Two cables leave the side of a servo motor, each under a small cover. I want one cover for both places, so 12,000 a year.

Datum: on the flat, unpainted seat, midway between the two screws that lie farthest apart, with y the way the cable leaves.

- Seat: at least 35 mm long, and flat from x = -13 to 12.5, with M3 threads at (-7, 11.5), (7, 11.5) and (-7, -11.5). At one of the places the motor's frame rises 1.7 mm above the seat at x = 12.5. The screws are 16 mm long, with 6.3 mm heads and toothed washers, together 2.35 mm high.
- Cable: 8 mm, soft sheath, its axis 4.8 mm above the seat at x = 0. The other cable is 6 mm, in a rubber bush that brings it to 8 mm from y = 7.8 to 15.8.
- One cable has a hexagon ferrule, 8.8 mm across flats, from y = 3.2 to 6.7. It must not pull out or turn.
- The leads enter the motor through a 7 mm hole at (0, -4) or (-5.5, 0). An earth screw at (6.7, 2) is 4 mm high. The 6 mm cable's cores end in two splices, 4.2 mm across, which lie at x = 0.5 and 6 from y = -3 to -13, as high as the cable.
- A rubber seal, 1 mm thick, lies under the cover and must be squeezed to 0.8 mm. A saddle on it, 3 mm high, fills the cover's opening under the cable from y = 9.3 to 16.5.

The cover must be earthed through its seat, and may stand 20 mm high.

Small, detailed and needed in metal for the earth path, this cover is a die casting in A380 that needs no machining. It measures 24 × 33 × 10.5 mm, with 2 mm walls that thin to about 1 mm outside the screw pockets and between the screw holes and the notch.

Three round stops, 5.4 mm across, stand 0.8 mm below the underside at the screws. The cover is painted, but the stops must be kept bare. They meet the bare seat, so they limit the seal's squeeze to 20% and earth the cover at the same time.

The chamber for the cores ends at y = 7.3. From there a notch 7.6 mm across leads the cable out, and grips the 8 mm sheath over about 9 mm, or the thinner cable's bush over nearly 8 mm. From y = 9.3 outward the seal's saddle closes the grip from below. The ferrule is wider than the notch, so it bears on the chamber's end wall. The low roof stops its hexagon from turning.

The notch's outer edge is rounded to 0.8 mm where the cable bends away. The screw heads lie in pockets 2.6 mm deep, so nothing stands proud. All holes are drafted so that they can be cast.

CAD program (FreeCAD, mm):

```python
"""Lead cover. z = 0 is its underside, which lies 0.8 above the seat; x and y are the brief's."""

import math
import FreeCAD as App
import Part
from FreeCAD import Vector

M3_CLEAR = 3.4
COVER = (24, 33)
COVER_H, COVER_WALL, COVER_DRAFT, COVER_R = 10.5, 2, 2, 1.2
COVER_SCREWS = [(-7, 11.5), (7, 11.5), (-7, -11.5)]
COVER_POCKET_D, COVER_POCKET_DEPTH = 7.4, 2.6
COVER_BOSS = 4.2  # from a screw's centre to the chamber
GASKET_FITTED = 0.8
STOP_D = 5.4
NOTCH_D = 7.6
NOTCH_DRAFT = 4
NOTCH_EDGE_R = 0.8  # where the cable bends away
POWER_CABLE_D = 8


def slope(degrees):
    return math.tan(math.radians(degrees))


def polar(radius, degrees):
    return radius * math.cos(math.radians(degrees)), radius * math.sin(math.radians(degrees))


def rounded_outline(points, z=0, inset=0):
    """A wire through square corners (x, y, radius), given counterclockwise, moved inwards by inset."""
    corners = [Vector(x, y, z) for x, y, _ in points]
    arcs = []
    for i, corner in enumerate(corners):
        before = (corner - corners[i - 1]).normalize()
        after = (corners[(i + 1) % len(corners)] - corner).normalize()
        centre = corner + (after - before) * points[i][2]
        # an outward corner tightens, an inward one widens
        radius = points[i][2] - inset * before.cross(after).z
        arcs.append((
            centre - after * radius,
            centre + (before - after).normalize() * radius,
            centre + before * radius,
        ))
    edges = []
    for i, arc in enumerate(arcs):
        edges.append(Part.Arc(*arc).toShape())
        edges.append(Part.LineSegment(arc[2], arcs[(i + 1) % len(arcs)][0]).toShape())
    return Part.Wire(edges)


def tapered_block(points, height, taper):
    """A solid on z = 0 that narrows upwards by taper degrees a side."""
    top = rounded_outline(points, height, height * slope(taper))
    return Part.makeLoft([rounded_outline(points), top], True, True)


def chamber_corners():
    """The room for the cores under a lead cover; it passes the three screw bosses."""
    x, y = COVER[0] / 2 - COVER_WALL, COVER[1] / 2 - COVER_WALL
    boss_x, boss_y = COVER_SCREWS[2][0] + COVER_BOSS, COVER_SCREWS[2][1] + COVER_BOSS
    return [(x, -y, 1.5), (x, -boss_y, 1.5), (-x, -boss_y, 1.5), (-x, boss_y, 1.5), (boss_x, boss_y, 1.5), (boss_x, -y, 1.5)]


def notch_half_width(z):
    """Of the cable's notch, at this height over a lead cover's underside."""
    return NOTCH_D / 2 / math.cos(math.radians(NOTCH_DRAFT)) + (POWER_CABLE_D / 2 - z) * slope(NOTCH_DRAFT)


middle, foot, flank = POWER_CABLE_D / 2, notch_half_width(0), polar(NOTCH_D / 2, NOTCH_DRAFT)

half_x, half_y = COVER[0] / 2, COVER[1] / 2
cover = tapered_block(
    [(half_x, -half_y, COVER_R), (half_x, half_y, COVER_R), (-half_x, half_y, COVER_R), (-half_x, -half_y, COVER_R)],
    COVER_H,
    COVER_DRAFT,
)
cover = cover.makeFillet(0.6, [e for e in cover.Edges if e.CenterOfMass.z > COVER_H - 0.01])

chamber = tapered_block(chamber_corners(), COVER_H - COVER_WALL, 3.5)
chamber = chamber.makeFillet(0.6, [e for e in chamber.Edges if e.CenterOfMass.z > COVER_H - COVER_WALL - 0.01])
cover = cover.cut(chamber)

left, right = Vector(-flank[0], 0, middle + flank[1]), Vector(flank[0], 0, middle + flank[1])
notch = Part.Wire([
    Part.LineSegment(left, Vector(-foot, 0, 0)).toShape(),
    Part.LineSegment(Vector(-foot, 0, 0), Vector(foot, 0, 0)).toShape(),
    Part.LineSegment(Vector(foot, 0, 0), right).toShape(),
    Part.Arc(right, Vector(0, 0, middle + NOTCH_D / 2), left).toShape(),
])
cover = cover.cut(Part.Face(notch).extrude(Vector(0, COVER[1], 0)))
# the notch's flanks and arch on the outer wall
notch_edges = [
    e for e in cover.Edges
    if e.CenterOfMass.y > COVER[1] / 2 - 1
    and 1 < e.CenterOfMass.z < COVER_H - COVER_WALL
    and abs(e.CenterOfMass.x) < foot
]
cover = cover.makeFillet(NOTCH_EDGE_R, notch_edges)

stops = [
    Part.makeCone(STOP_D / 2 - 0.1, STOP_D / 2, GASKET_FITTED, Vector(x, y, -GASKET_FITTED))
    for x, y in COVER_SCREWS
]
cover = cover.fuse(stops).removeSplitter()

for x, y in COVER_SCREWS:
    hole = Part.makeCone(
        M3_CLEAR / 2,
        M3_CLEAR / 2 + 0.5,
        GASKET_FITTED + COVER_H - COVER_POCKET_DEPTH,
        Vector(x, y, -GASKET_FITTED),
    )
    pocket = Part.makeCone(
        COVER_POCKET_D / 2 - 0.3,
        COVER_POCKET_D / 2,
        COVER_POCKET_DEPTH,
        Vector(x, y, COVER_H - COVER_POCKET_DEPTH),
    )
    cover = cover.cut(hole).cut(pocket)

result = cover
Part.show(result)
```
